The stirring head of a countertop cooker hinges on a deck of 1 mm stainless sheet, which is too thin to hold it. Design the member under the deck that takes the hinge's load to the side walls.

Datum: x along the hinge axis from the pan's centre, y rearward from that axis, z up from the deck's underside.
- Side walls, 1 mm 304: inner faces at x −167 and 316.
- Hinge bolts: four M5 from above, at x −64 and 54.5, y ±24. Nobody can hold a nut below.
- Leads come down through 17 mm deck holes at x −52 and 0, y 0.
- The shell's M4 earth stud sits at x 88, y 0.
- Worst load: 12 N m about the hinge axis, where the drive's clutch slips.
- Free room: y −43 to 37, down to z −33.

Steam may condense here. 3,000 a year.

The moment acts about the beam's own length, so it pushes one long edge up and the other down. I therefore want two deep edges far apart: a channel 70 mm wide with 28 mm flanges, open downward, bent from 1.5 mm 304.

The flanges, 68.5 mm apart at their middles, take 12 / 0.0685 = 175 N each. At the bolts, 162 mm from one wall and 321 mm from the other, that bends a flange with 175 × 0.162 × 0.321 / 0.483 = 18.8 N m. Over 1.5 × 28² / 6 = 196 mm³ this is 96 MPa, with no help counted from web or deck. 304 yields above 200 MPa.

The beam runs 483 mm, wall to wall, and is welded to walls and deck; like steel makes that simple and resists the damp. Four 6.4 mm holes take M5 clinch nuts, so the bolts need no hand below. The lead holes are 17.4 mm, slightly larger than the deck's, so their edges stay clear. Laser and two bends make it.

The part in FreeCAD (millimetres):

```python
"""Hinge beam. Carries the hinge's moment to the side walls.

Here y runs from the machine's front and z from the table: the hinge axis lies at y 426, the deck's underside at z 169.
"""

import FreeCAD as App
import Part
from FreeCAD import Vector

LEFT = -168
RIGHT = 317
DECK = 170
SHEET = 1
BEND = 1.5
UNDER = DECK - SHEET
HINGE_Y = 426
SOLE_BOLTS = [(x, y) for x in (-64, 54.5) for y in (-24, 24)]
CABLE_HOLES, CABLE_HOLE = (-52, 0), 17
BEAM_T, BEAM_HALF, BEAM_DEEP = 1.5, 35, 28
EARTH_BEAM = (88, HINGE_Y)
CLINCH = {3: (4.2, 6.3, 1.5), 4: (5.4, 7.9, 2), 5: (6.4, 8.7, 2), 6: (8.7, 11, 4)}  # shank, body, height


def shifted(points, by):
    return [(x + by[0], y + by[1]) for x, y in points]


def rounded_block(half, top, r):
    """A block along the beam, its two long upper edges rounded."""
    bottom = UNDER - BEAM_DEEP
    block = Part.makeBox(RIGHT - LEFT - 2 * SHEET, 2 * half, top - bottom, Vector(LEFT + SHEET, HINGE_Y - half, bottom))
    edges = [e for e in block.Edges if abs(e.CenterOfMass.z - top) < 1e-3 and abs(e.CenterOfMass.y - HINGE_Y) > 1]
    return block.makeFillet(r, edges)


def rod(d, z0, z1, at):
    """Round holes from z0 to z1."""
    return [Part.makeCylinder(d / 2, z1 - z0, Vector(x, y, z0)) for x, y in at]


zs = (UNDER - BEAM_T, UNDER)
beam = rounded_block(BEAM_HALF, UNDER, BEND + BEAM_T)
beam = beam.cut(rounded_block(BEAM_HALF - BEAM_T, UNDER - BEAM_T, BEND))

holes = rod(CLINCH[5][0], *zs, shifted(SOLE_BOLTS, (0, HINGE_Y)))
holes += rod(CABLE_HOLE + 0.4, *zs, [(x, HINGE_Y) for x in CABLE_HOLES])
holes += rod(4, *zs, [EARTH_BEAM])
beam = beam.cut(holes)

result = beam.removeSplitter()
Part.show(result)
```
